A concrete plow is a folded channel of 3 mm steel, open at its ends. A short extension of the same section can be joined to one end. This part closes an end, and a pair of them forms the joint.

Section, as distance ahead / height in mm:
- Outer corners at 200/220, 120/220, 120/65 and 198/28; outside bend radius 8.
- The front is open from 160 mm high down to the floor. A blade covers it, with its back face 200 mm ahead, running across the edges of the plow's two caps. The extension's own blade starts beside its cap and leaves that 6 mm edge bare.

Other needs:
- The extension is 335 mm long. Its share of the drag is 0.3 kN, pushing backward at its middle.
- It comes off for narrow bays, with hand tools.
- Wet concrete should stay out of the plow's own channel.
- Three per machine, 180 a year.

Closing the channel and joining the extension can be one job for one plate. Both ends of the plow and the near end of the extension get a flat cap of 6 mm S235, laser-cut and welded on; where plow and extension meet, two caps lie face to face. The extension's far end stays open and must be washed out.

The outline follows the channel's outside, and runs straight up the front at 200 mm, flush with the blade's back. So it also closes the side of the open front. Its corners are rounded 5 mm against the channel's 8 and stand slightly proud, as a ledge for the weld.

Two 11 mm holes, 100 and 180 mm high, take M10 x 20 bolts. Their nuts are welded inside the plow's cap at the joint, because the blade shuts that side off. The heads lie inside the extension, where a socket on a long bar reaches them through the open far end. They lie 160 mm ahead, in the middle of the top's depth. The drag makes 0.3 kN x 174 mm = 52 N m, which levers on the rear edge 40 mm away: 1.3 kN over two bolts, light for M10. All caps are cut alike, so the two holes at the plow's free end have no bolts. Left open, they would let in a little slurry, which would set behind the blade. So a push-in rubber plug, for an 11 mm hole in 6 mm plate, closes each of them: two per machine, pushed in from outside after painting. When the extension is off, its two bolts go back into their nuts and close the holes at that end. Plugs and nuts are bought, and the model shows the plate alone.

The model, in CadQuery:

```python
"""Plow cap."""

import cadquery as cq

CLEAR = {3: 3.4, 4: 4.5, 5: 5.5, 6: 6.6, 8: 9, 10: 11, 12: 13.5, 16: 17.5}  # ISO 273 clearance holes
BEAM_Z = 170
BEAM_TOP = BEAM_Z + 50
PLOW_Y = 120
PLOW_FRONT = 200
CAP_T = 6
PLOW = [(PLOW_FRONT, 160), (PLOW_FRONT, BEAM_TOP), (PLOW_Y, BEAM_TOP), (PLOW_Y, 65), (PLOW_FRONT - 2, 28)]
WING_BOLTS = [(160, 100), (160, 180)]

cap = (
    cq.Workplane("YZ")
    .polyline([(PLOW_FRONT, BEAM_TOP), (PLOW_Y, BEAM_TOP), PLOW[3], (PLOW_FRONT, PLOW[4][1] - 1)])
    .close()
    .extrude(CAP_T / 2, both=True)
    .edges("|X and (not <Z)")
    .fillet(5)
)

# rubber plugs close them at the plow's free end
bolt_holes = cq.Workplane("YZ").pushPoints(WING_BOLTS).circle(CLEAR[10] / 2).extrude(CAP_T, both=True)

result = cap.cut(bolt_holes)
```
